Floor panels are dropped in side by side and their steel edges need protecting. Design the strip for one side; four make a frame with closed corners.

Work from the finished panel's edge, which is 599.6 mm from the opposite one, and from the top of its steel sheet. The steel's edge lies 1.4 mm in and is 2.4 mm thick; its underside rests on a support beam. The floor finish is 1.5 mm thick and begins 5.1 mm in. Its lower 0.6 mm is cut back a further 2 mm, so that it can hold the strip down.

The strip should guide the panel past its neighbours, only 0.4 mm away, and must not lift the panel off the beam. It should not hold static charge. 1,200,000 a year.

One extruded section of conductive PVC does the three jobs, and a saw cuts the 45° mitres.

- A band 5 mm wide and 1.5 mm high lies on the steel, flush with the finish. Its outer top edge is rounded to 0.5 mm.
- A tongue, 2 mm wide and 0.5 mm high, slips under the finish. It traps the strip, so the hold doesn't rest on glue alone.
- A skirt 1.2 mm thick hangs over the steel's edge with 0.2 mm of room. It tapers by 0.4 mm towards its foot, which leads the panel in between its neighbours.

The skirt ends 0.2 mm above the beam, so the steel bears and not the plastic. The strip is 599.3 mm long, which leaves a little room at the mitres. The outer size comes from gluing the four in a sizing frame.

CAD program (CadQuery, mm):

```python
"""Edge trim."""

import cadquery as cq

GRID = 600
PANEL_W = GRID - 0.4  # over the trims, which are glued on in a sizing frame; leaves a joint to the next panel
COVER_T = 1.5
SHEET_T = 1.2  # each of the two steel sheets that make up the panel's 2.4 mm edge
TRIM_W, TRIM_WALL, TRIM_R, TRIM_LEAD = 5, 1.2, 0.5, 0.4
TONGUE_W, TONGUE_T, TRIM_CLEAR = 2, 0.5, 0.2  # the trim is tucked under the covering, and ends above the stringer
MITRE_GAP = 0.3
TRIM_L = PANEL_W - MITRE_GAP


def trim_section():
    """A band that lies on the top sheet, its tongue, and a tapered skirt over the steel's edge.

    The section's x runs inward from the finished panel's edge, and is the part's y.
    z = 0 is halfway through the steel's edge, SHEET_T below the top of the steel.
    """
    top, tongue, foot = SHEET_T + COVER_T, SHEET_T + TONGUE_T, TRIM_CLEAR - SHEET_T
    return (
        cq.Workplane("YZ")
        .polyline([(TRIM_LEAD, foot), (TRIM_WALL, foot), (TRIM_WALL, SHEET_T), (TRIM_W + TONGUE_W, SHEET_T),
                   (TRIM_W + TONGUE_W, tongue), (TRIM_W, tongue), (TRIM_W, top), (0, top), (0, SHEET_T)])
        .close()
    )


trim = (
    trim_section()
    .extrude(TRIM_L / 2, both=True)
    .edges("|X").edges("<Y").edges(">Z")
    .fillet(TRIM_R)
)

mitres = (
    cq.Workplane("XY")
    .polyline([(-TRIM_L / 2, 0), (TRIM_L / 2, 0), (0, TRIM_L / 2)])
    .close()
    .extrude(TRIM_W, both=True)
)

result = trim.intersect(mitres)
```
